The motor in a robot-carried screwdriver is fixed only at its front. Its tail is to be steadied by an O-ring in the rear cover, and this part carries that O-ring behind the encoder board. Datum: the rear ends of two spacers.

- Spacers 4 across, 6.5 each side of the axis; M2 screws with 3.8 mm countersunk heads come from behind, through this part, into the motor
- O-ring 6.5 x 1.5, to be squeezed by about a fifth
- Its seat in the cover: 9 mm bore from 3.5 to 7.5, closed there, with a mouth from 2.5
- Room before the mouth: 25.6 across
- The cover is screwed on over it, turning about the axis
- Side load about 2 N, 300 a year

This is a plate that the two screws clamp, with a stub on the axis for the O-ring. Both are turned in one piece from 6061, so the groove is true to the plate.

The groove's floor is 6.6 across. In the 9 mm bore that leaves 1.2 for a 1.5 cord, a squeeze of a fifth, and the O-ring is stretched just enough to stay put. The groove is 2 wide, so the squeezed cord has somewhere to go, and runs from 3.8 to 5.8, inside the straight bore.

The stub is 8.4 across: 0.3 clear of the bore, and 0.3 clear of the countersinks beside it. It ends at 7, 0.5 short of the closed end, so the cover never pushes on the motor.

The plate is 19 across, which leaves 1 mm outside the countersinks, and 2 thick, which sinks the heads and stays 0.5 clear of the cover's mouth.

The model, in CadQuery:

```python
"""Encoder cap."""

import cadquery as cq

EDGE = 0.3  # lead-in and edge break
CLEARANCE = {1.6: 1.8, 2: 2.2, 2.5: 2.7}
SUNK_BELOW = 0.1
INNER_SCREW_D, INNER_HEAD_D = 2, 3.8  # ISO 4762 and ISO 14581
INNER_SINK_D = INNER_HEAD_D + 2 * SUNK_BELOW
ENCODER_SCREW_R = 6.5
PLATE_D, PLATE_LENGTH = 19, 2
STUB_D, STUB_LENGTH = 8.4, 1.8
RING_D, RING_LENGTH = 6.6, 2
END_LENGTH = 1.2


plate = (
    cq.Workplane("XY")
    .circle(PLATE_D / 2)
    .extrude(PLATE_LENGTH)
    .edges("%CIRCLE")
    .chamfer(EDGE)
    .faces(">Z")
    .workplane(origin=(0, 0, 0))
    .polarArray(ENCODER_SCREW_R, 0, 360, 2)
    .cskHole(CLEARANCE[INNER_SCREW_D], INNER_SINK_D, 90)
)

cap = (
    plate
    .faces(">Z")
    .workplane(origin=(0, 0, 0))
    .circle(STUB_D / 2)
    .extrude(STUB_LENGTH)
    .faces(">Z")
    .workplane(origin=(0, 0, 0))
    .circle(RING_D / 2)
    .extrude(RING_LENGTH)
    .faces(">Z")
    .workplane(origin=(0, 0, 0))
    .circle(STUB_D / 2)
    .extrude(END_LENGTH)
    .faces(">Z")
    .edges()
    .chamfer(EDGE)
)

result = cap
```
